A reception robot needs a right arm with a puffed shoulder: a fixed, purely visual piece that seems to hold the screen. Measured from the robot's centreline and the floor, the body at the shoulder is about 144 mm to the side. There two 6 mm pins, 22 mm before and behind the centre at 1,215 mm height, stick out sideways by 8 mm. The arm must sit closely on the curved body there, across a seam between its two halves.

The hand ends behind the screen, near 870 mm height. It must stay behind the back of the screen's mounting, a plane 183 mm ahead of the centre at that height and leaning back 12.5°. It carries only itself, but guests will touch it. Painted white to match; 200 a year.

The arm is a closed, curved, hollow form with no good parting for a printed or formed pair, and a seam along it would show. Rotational moulding makes shoulder, arm and hand in one piece, from a tool that 200 a year can pay for. I take PVC with a 3 mm wall: light, a little forgiving when touched, and paintable.

The upper arm hangs straight at about 36 mm radius. The forearm then bends forward and inward, thinning to 22 mm at the wrist before a round hand of 26 mm radius. The hand stops about 4.3 mm short of the mounting's plane, so that the arm seems to hold the screen but takes none of its load. Moulding scatters by about 1%, which is 1.8 mm at the hand's front, 178 mm ahead of the pins' middle; and 0.1 mm of play on pins 44 mm apart lets the hand, 345 mm below, swing by another 0.8 mm. Together that is 2.6 mm: with a gap of only 1.5 mm some hands would touch the mounting, while this one keeps about 1.7 mm at the worst.

The shoulder's inner side copies the body with 0.15 mm for glue. Two 6.1 mm holes, drilled after moulding, fit the pins. They set the arm's angle while the glue cures, and hold both body halves in line.

The part in build123d (millimetres):

```python
"""Arm right."""

import functools
import math
from bisect import bisect
from build123d import *

BODY = [(58, 279, 247, 2.55), (72, 284, 251, 2.55), (100, 286, 253, 2.55), (180, 284, 253, 2.55), (270, 276, 249, 2.55), (430, 253, 229, 2.55),
        (620, 215, 191, 2.55), (740, 183, 163, 2.55), (830, 154, 135, 2.55), (880, 141, 118, 2.55), (940, 137, 105, 2.55),
        (1040, 139, 99, 2.55), (1130, 143, 94, 2.55), (1210, 147, 85, 2.55), (1255, 145, 76, 2.55), (1288, 126, 66, 2.45),
        (1306, 92, 57, 2.3), (1315, 62, 51, 2.1), (1321, 50, 48, 2), (1330, 47, 47, 2)]
BODY_DRAFT = 2
BOND = 0.15
ROTO_WALL = 3
SLEEVE = [(1140, 143, 222, 39, 0), (1160, 134, 227, 44, 0.1), (1200, 120, 231, 48, 0.3), (1240, 108, 229, 47, 0.3),
          (1262, 106, 217, 40, 0.3), (1274, 114, 200, 28, 0.2), (1280, 140, 172, 9, 0)]
PEG_Z, PEG_Y, PEG_D = 1215, 22, 6  # the arm's two pins, one in each half of the body
ARM = [(183, 0, 1156, 35), (183, 0, 1115, 35.5), (183, 0, 1074, 36), (183, 0, 1033, 36), (182, -1, 993, 36), (180, -6, 956, 36),
       (175, -23, 924, 35), (168, -52, 903, 33), (156, -84, 890, 30), (139, -113, 880, 26), (119, -134, 873, 22), (98, -152, 870, 25)]  # the hand, last, stops 4.3 mm short of the screen's mounting
HAND_R = 26
CUT = Mode.SUBTRACT


def sin(angle):
    return math.sin(math.radians(angle))


def cos(angle):
    return math.cos(math.radians(angle))


def blend(rows, at):
    """The rows' values at a station, on curves that pass through them and never overshoot."""
    k = min(max(bisect([r[0] for r in rows], at) - 1, 0), len(rows) - 2)
    rate = lambda i: [(v - u) / (rows[i + 1][0] - rows[i][0]) for u, v in zip(rows[i], rows[i + 1])]
    mean = lambda a, b: [2 * p * q / (p + q) if p * q > 0 else 0 for p, q in zip(a, b)]
    start, end = mean(rate(max(k - 1, 0)), rate(k)), mean(rate(k), rate(min(k + 1, len(rows) - 2)))
    h = rows[k + 1][0] - rows[k][0]
    t = (at - rows[k][0]) / h
    if not 0 <= t <= 1:
        return [u + p * t * h for u, p in zip(rows[k], rate(k))][1:]
    return [(1 + 2 * t) * (1 - t) ** 2 * a + t * (1 - t) ** 2 * h * p + t * t * (3 - 2 * t) * b + t * t * (t - 1) * h * q
            for a, b, p, q in zip(rows[k], rows[k + 1], start, end)][1:]


def inset(rows, column, at, wall, side=1):
    """One size of the rows, less a wall that is measured square to the outline."""
    return side * min(side * blend(rows, at + wall * sin(a))[column] - wall * cos(a) for a in range(-88, 89, 4))


def stations(rows, start, end, step):
    """Stations from start to end that lie step(station) apart, measured along the outline."""
    out = [start]
    while out[-1] < end:
        slope = max(abs(b - a) for a, b in zip(blend(rows, out[-1]), blend(rows, out[-1] + 1)))
        out.append(out[-1] + step(out[-1]) / math.hypot(1, slope))
    return [start + (s - start) * (end - start) / (out[-1] - start) for s in out]


@functools.cache
def girth(z):
    return blend(BODY, z)


def skin(z, turn):
    """A point of the body's outside; turn counts from the front toward +x. The sides lean in by the draft."""
    a, b, n = girth(z)
    r = (abs(sin(turn)) ** n + abs(cos(turn)) ** n) ** (-1 / n)
    depth = b * r * cos(turn)
    return Vector((a - abs(depth) * sin(BODY_DRAFT)) * r * sin(turn), -depth, z)


def normal(z, turn):
    return (skin(z, turn + 0.01) - skin(z, turn - 0.01)).cross(skin(z + 1, turn) - skin(z - 1, turn)).normalized()


def under(z, turn, depth):
    """The point at height z that lies so deep under the skin."""
    at = z
    for _ in range(8 if depth else 0):
        at += 0.8 * (z - (skin(at, turn) - normal(at, turn) * depth).Z)
    point = skin(at, turn) - normal(at, turn) * depth
    return Vector(point.X, point.Y, z)


def heights(z0, z1):
    """Where the body's sections lie: closest at the hem and the neck."""
    return stations(BODY, z0, z1, lambda z: min(18, (z1 - z0) / 14, 0.13 * (z - 20), 0.13 * (1345 - z)))


@functools.cache
def core(depth, z0, z1, start=-90, end=90):
    """All of the body that lies deeper than depth, between two heights and two turns."""
    spans = [(start, 90), (90, end)] if start < 90 < end else [(start, end)]  # the sides meet in a slight ridge
    count, middle = max(round((end - start) / 7.5), 12) // len(spans), (start + end) / 2
    heel = Vector(-sin(middle), cos(middle)) * 20
    wires = []
    for z in heights(z0, z1):
        arcs = [[under(z, a + (b - a) * k / count, depth) for k in range(count + 1)] for a, b in spans]
        back = Wire.make_polygon([arcs[-1][-1], (heel.X, heel.Y, z), arcs[0][0]], close=False)
        wires.append(Wire([*(Edge.make_spline(points, parameters=list(range(count + 1))) for points in arcs), *back.edges()]))
    return Solid.make_loft(wires)


def fullness(square, turn):
    return math.sqrt(2 / (1 + math.sqrt(1 - square * sin(2 * turn) ** 2)))


def oval(x, a, b, square, z):
    """A closed section at height z about (x, 0): an ellipse with fuller corners."""
    points = [(x + a * fullness(square, t) * sin(t), -b * fullness(square, t) * cos(t), z) for t in range(0, 360, 15)]
    return Wire([Edge.make_spline(points, periodic=True, parameters=list(range(25)))])


def egg(at, sizes):
    with BuildPart() as p:
        Sphere(1, rotation=(90, -90, 0))
        scale(by=sizes)
    return Pos(*at) * p.part


def limb(rows, wall=0):
    """Round sections, each square to the line through their middles."""
    rows = [blend([(k, *row) for k, row in enumerate(rows)], k / 3) for k in range(3 * len(rows) - 2)]
    middles, wires, side = [Vector(r[:3]) for r in rows], [], Vector(-1, 0, 0)
    for k, row in enumerate(rows):
        way = (middles[min(k + 1, len(rows) - 1)] - middles[max(k - 1, 0)]).normalized()
        side = (side - way * side.dot(way)).normalized()
        wires.append(Wire.make_circle(row[3] - wall, Plane(middles[k], side, way)))
    return Solid.make_loft(wires)


def shape(plane, radius, *corners):
    """A closed outline with rounded corners."""
    with BuildSketch(plane) as s:
        with BuildLine():
            FilletPolyline(*corners, radius=radius, close=True) if radius else Polyline(*corners, close=True)
        make_face()
    return s.sketch


def turned(*corners):
    """A solid of revolution about z from (radius, z) corners."""
    with BuildPart() as p:
        revolve(shape(Plane.XZ, 0, *corners), Axis.Z)
    return p.part


def rod(d, start, way, length):
    return Solid.make_cylinder(d / 2, length, Plane(start, z_dir=way))


def peg_point(side, half=-1):
    """Where an arm's pin passes the front (-1) or the rear half (1)."""
    turn = min(range(600, 900), key=lambda t: abs(skin(PEG_Z, t / 10).Y + PEG_Y)) / 10
    return Vector(side * skin(PEG_Z, turn).X, half * PEG_Y, PEG_Z)


def sleeve_form(wall):
    """The puffed shoulder, less a wall."""
    top, wires = SLEEVE[-1][0] - wall, []
    for z in stations(SLEEVE, SLEEVE[0][0] + wall, top, lambda z: 4 + (top - z) / 40):
        x0, x1, b = inset(SLEEVE, 0, z, wall, -1), inset(SLEEVE, 1, z, wall), inset(SLEEVE, 2, z, wall)
        wires.append(oval((x0 + x1) / 2, (x1 - x0) / 2, b, blend(SLEEVE, z)[3], z))
    return Solid.make_loft(wires)


@functools.cache
def arm_form(wall):
    """Sleeve, arm and hand in one, less a wall."""
    with BuildPart() as p:
        add(sleeve_form(wall))
        add(core(-BOND - wall, SLEEVE[0][0] - 10, SLEEVE[-1][0] + 10, 45, 135), mode=CUT)
        add(limb(ARM, wall))
        add(egg(ARM[-1][:3], (HAND_R - wall,) * 3))
        if wall:  # the wall runs round the corner under the sleeve's hem
            r, hem = ARM[0][3], SLEEVE[0][0]
            add(Pos(*ARM[0][:2]) * turned((0, hem), (r - wall - 1, hem), (r - 0.3, hem + wall + 0.7), (0, hem + wall + 0.7)))
    return p.part


@functools.cache
def make_arm_left():
    with BuildPart() as p:
        add(arm_form(0))
        add(arm_form(ROTO_WALL), mode=CUT)
        add([rod(PEG_D + 0.1, peg_point(1, half) - (3, 0, 0), (1, 0, 0), 11) for half in (-1, 1)], mode=CUT)
    return p.part


part = make_arm_left()

with BuildPart() as p:
    add(part)
    mirror(about=Plane.YZ, mode=Mode.REPLACE)

result = p.part
```
